This piece carries a breaker's contact arm and latch, and turns 21.7 degrees counterclockwise to close. Sizes are from its 2 mm pin, in the open position: X forward, Y up, Z along the pin from the arm's middle.

The arm is 1.6 thick with a bore of 4.3; its tail's rear edge, at X -3 up to Y 9.8, must be stopped. A spring of 4 diameter pushes the tail back from X 7, Y 7.5, with 13 N when open and 17 N when closed, when the tail is off its stop. A catch with the same bore (its hub starts at Z 0.9) and a spring of 2.6 sit at Z 2.2 to 5. So does a folding lever, on a rivet of 1.8 at (13, -2), with a return spring of 3.85 bore below it.

The opening spring, 4.4 inside, presses down at (11.5, 2), Z -3.2, with up to 11 N. A fixed stop lies at Y -5.3 below Z -2.2. When closed, red must fill a window at Y 1.75 to 3.25, Z -1.3 to 3.7, within radius 17.6. When open, a green flag fills it: the lever's rivet holds the flag on this piece at Z -5.4 to -4.2, and its bore of 4.4 is centred on the pin. Yearly need: 2,000,000.

Many pieces hang on this one, so its bores and faces must stay true. I mould it in red PBT with 30 % glass, which takes up little moisture, and the colour saves painting the indicator.

The base is a plate 2 mm thick at Z -4.2 to -2.2. A hub of 4.2 diameter runs through flag, arm and catch, with a shoulder that sets the arm's height. The plate's lower edge at Y -5.3 meets the stop.

A lug 2 mm thick stands behind the arm's tail. With up to 13 N at 2.2 mm above the plate it sees at most about 15 MPa. A wall at X 7 has a channel 1 mm deep that seats both small springs. A flat tongue enters the opening spring.

Under the lever a boss of 3.4 centres the return spring. Two posts of 2.1 stop the catch and the folded lever. The red nose is a curved wall 1.2 thick at radius 17.4, reaching across to Z 5 to fill the window.

The model, in OpenSCAD:

```openscad
// Carrier.

$fn = 96;
eps = 0.01;

RIB = 1.2;
DRAFT = 0.6;
PLAY = 0.1;
FIT = 0.05;  // a side, at the pivots of the mechanism
WINDOW_AT = [-1.2, 9.5];
HANDLE = [59, -9.5];
SWING = 80;
MAIN = [45.5, 7];
PIN_D = 2;
JOURNAL_D = 4.2;
FLAG_Z = [-5.4, -4.2];
CARRIER_Z = [-4.2, -2.2];
LEVER_Z = [2.2, 5];
CRANK = 5;
LINK_L = 11.6;
LEVER_PIVOT = [13, -2];
LINK_EYE = [9.6, -4.5];
LEVER_L = 8.9;
STUD_SHANK = 1.8;
CARRIER_EDGE = -5.3;
RED_R = 17.4;
FLAG_R = 18.7;
FLAG_SPAN = 10;
STOP_D = 2.1;
ARM_T = 1.6;
ARM_L = 22;
ARM_NOSE = 2.5;
ARM_BELLY = 1.2;
LUG = 2;
WIPE = 6;  // degrees of the carrier after the contacts touch
LOST = 2.2;  // degrees of them that the play of the pivots takes
RELEASE = -5.5;  // degrees of the catch until its pad meets the open arm
OPENER = [11.5, 2];
SEAT = [0.5, 7.5];
SEAT_WALL = 7;
TAIL = [-3, 9.8];
PAD_R = 9.5;
PAD_D = 3;
TIP = [4, 4, 0.8];
TIP_AT = [23.5, 2.7];
CONTACT_SPRING_D = 4;
RESET_BOSS = 3.4;

function turn(point, angle) =
    [point.x * cos(angle) - point.y * sin(angle), point.x * sin(angle) + point.y * cos(angle)];

function bearing(way) = atan2(way.y, way.x);

// The point at these distances from a and b, on the right of the line from a to b.
function knee(a, from_a, b, from_b) =
    let (span = norm(b - a))
    a + turn([from_a, 0], bearing(b - a) - acos((from_a^2 + span^2 - from_b^2) / (2 * from_a * span)));

EYE = LINK_EYE - LEVER_PIVOT;
CRANK_OFF = knee(HANDLE, CRANK, MAIN + LINK_EYE, LINK_L);
CRANK_ON = HANDLE + turn(CRANK_OFF - HANDLE, SWING);
THROW = bearing(knee(CRANK_ON, LINK_L, MAIN, norm(LINK_EYE)) - MAIN) - bearing(LINK_EYE);
ARM_OFF = 180 + asin((MAIN.y - TIP_AT.y - TIP[2] - ARM_NOSE) / ARM_L) - THROW + WIPE;
TOOTH = knee([0, 0], sqrt(norm(LEVER_PIVOT)^2 - LEVER_L^2), LEVER_PIVOT, LEVER_L);  // its load passes through the main pin
PAD = turn([PAD_R, 0], ARM_OFF + asin((ARM_BELLY + PAD_D / 2) / PAD_R) - RELEASE);
GREEN_ANGLE = asin((WINDOW_AT.y - MAIN.y) / FLAG_R) + 0.5;
RED_ANGLE = GREEN_ANGLE - THROW + LOST / 2;
OVERFOLD = bearing(knee(MAIN + LEVER_PIVOT, norm(EYE), HANDLE, CRANK + LINK_L) - MAIN - LEVER_PIVOT) - bearing(EYE);  // the freed handle passes dead centre
FOLD_STOP = turn([LEVER_L - 1, -STOP_D / 2], bearing(TOOTH - LEVER_PIVOT) + OVERFOLD);  // from the lever's rivet

// A rectangle by its edges.
module rect(x0, x1, y0, y1) {
    translate([x0, y0]) square([x1 - x0, y1 - y0]);
}

module disc(at, d) {
    translate(at) circle(d = d);
}

// A piece of a ring.
module sector(r0, r1, middle, angle, steps = 16) {
    angles = [for (i = [0 : steps]) middle - angle / 2 + angle * i / steps];
    polygon(concat(
        [for (a = angles) r1 * [cos(a), sin(a)]],
        [for (i = [steps : -1 : 0]) r0 * [cos(angles[i]), sin(angles[i])]]
    ));
}

// Extrudes a convex outline that narrows upwards, or widens if draft is negative.
// Its foot reaches eps below z = 0.
module drafted(amount, draft = DRAFT) {
    hull() {
        translate([0, 0, -eps]) linear_extrude(eps) children();
        translate([0, 0, amount - eps]) linear_extrude(eps)
            offset(delta = -amount * tan(draft)) children();
    }
}

low = CARRIER_Z[0];
top = CARRIER_Z[1];
outer = SEAT_WALL + 1.4;
seat = CONTACT_SPRING_D / 2 + PLAY;
rise = LEVER_Z[1] - top;

module plate() {
    linear_extrude(top - low) {
        polygon([
            [-7.6, -2.4], [-5.6, CARRIER_EDGE], [RED_R - RIB, CARRIER_EDGE], [RED_R - RIB, OPENER.y],
            [outer, OPENER.y], [outer, SEAT.y + seat + 1], [TAIL.x - LUG, SEAT.y + seat + 1]
        ]);
        sector(RED_R - 3, RED_R, RED_ANGLE, FLAG_SPAN);
        translate(OPENER) square([3.4, 3.6], center = true);  // tongue in the opening spring
    }
}

// nose, in the window when on
module nose() {
    inner = RED_R - RIB;
    difference() {
        drafted(rise) sector(inner - 1, RED_R, RED_ANGLE, FLAG_SPAN);
        translate([0, 0, -2 * eps])
            cylinder(r1 = inner, r2 = inner + rise * tan(DRAFT), h = rise + 4 * eps, $fn = 360);
    }
}

// channel for the contact and catch springs
module channel() {
    difference() {
        drafted(rise) rect(SEAT_WALL - 1, outer, SEAT.y - seat - 1, SEAT.y + seat + 1);
        translate([0, 0, -eps]) drafted(rise + 3 * eps, -DRAFT)
            rect(SEAT_WALL - 2, SEAT_WALL, SEAT.y - seat, SEAT.y + seat);
    }
}

difference() {
    union() {
        translate([0, 0, low]) plate();
        translate([0, 0, top]) {
            nose();
            channel();
            // stop of the catch, against the arm of its pad
            drafted(rise) disc(turn([5.8, PAD_D / 2 + 1], bearing(PAD)), STOP_D);
            // stop of the folded lever and of its spring
            drafted(rise) disc(LEVER_PIVOT + FOLD_STOP, STOP_D);
            // boss under the lever
            drafted(LEVER_Z[0] - PLAY - top) disc(LEVER_PIVOT, RESET_BOSS);
        }
        // stop of the arm
        translate([0, 0, top - eps]) linear_extrude(ARM_T / 2 - top + eps)
            rect(TAIL.x - LUG, TAIL.x, SEAT.y, TAIL.y + 0.5);
        // shoulder under the arm
        translate([0, 0, top - eps])
            cylinder(r = JOURNAL_D / 2 + 1, h = -ARM_T / 2 - PLAY - top + eps);
        translate([0, 0, FLAG_Z[0]])
            cylinder(d = JOURNAL_D, h = LEVER_Z[1] - FLAG_Z[0]);
    }
    translate([0, 0, FLAG_Z[0] - 1]) {
        cylinder(r = PIN_D / 2 + FIT, h = LEVER_Z[1] - FLAG_Z[0] + 2);
        translate(LEVER_PIVOT)
            cylinder(d = STUD_SHANK + PLAY, h = LEVER_Z[1] - FLAG_Z[0] + 2);
    }
}
```
